Before a hot bake, the ferrite magnets of an ion pump are drawn out of their slots from the ends, and each slot's load must move as one pack: a single block or two side by side, each 150 mm high, 100 mm long and 23 mm thick, ground to ±0.1 mm, with 1 mm corner chamfers, magnetised through its thickness and weighing 1.69 kg. This part surrounds the blocks on three edges, and a 2 mm end strip, 102 mm out from the chamber's end wall, closes the fourth and pulls the pack out. The pack slides between guides 154.4 mm apart, and the blocks' broad faces must stay free to touch their neighbours; it is baked at 250 °C with the magnets in place, bedded in silicone that bears 300 °C, and 1,600 are needed a year.

To draw brittle ferrite out safely, something must pull from behind the block, so the carrier is a U whose web lies at the inner end. It is laser cut and folded from 1 mm sheet, and the end strip is welded across its open side.

The window is 150.8 mm high and 100.4 mm long with the strip on. That leaves 0.8 mm and 0.4 mm for the silicone, which alone keeps the blocks from sliding out of the frame sideways, so it must have cured before a pack is lifted. The inside bend radius of 1 mm fits within the blocks' chamfers.

Outside it is 152.8 mm high, which leaves 1.6 mm of play between the guides. The legs are 101.4 mm long, so the web stops 0.6 mm before the end wall and the strip can seat.

A width of 16 mm lies 3.5 mm inside each face of a single block, and gives each block of a pair 8 mm of support. The broad faces stay free. 304L is nearly non-magnetic, whereas mild steel would lead part of the flux round the block's edge.

The part in build123d (millimetres):

```python
"""Magnet carrier, lying on its web: the web's outer face is on z = 0, the legs point out of the slot along +z, and the height runs along x."""

from build123d import *

MAGNET_L = 100
MAGNET_H = 150
MAGNET_PLAY = 0.8
CARRIER_W = 16
CARRIER_T = 1
CARRIER_L, CARRIER_H = MAGNET_L + MAGNET_PLAY / 2 + CARRIER_T, MAGNET_H + MAGNET_PLAY + 2 * CARRIER_T
width = CARRIER_H
leg = CARRIER_L
length = CARRIER_W
t = CARRIER_T
r = CARRIER_T

with BuildPart() as part:
    with BuildSketch(Plane.XZ):
        with Locations((0, leg)):
            RectangleRounded(width, 2 * leg, r + t)
            RectangleRounded(width - 2 * t, 2 * (leg - t), r, mode=Mode.SUBTRACT)
            Rectangle(width, leg, align=(Align.CENTER, Align.MIN), mode=Mode.SUBTRACT)
    extrude(amount=length / 2, both=True)

result = part.part
```
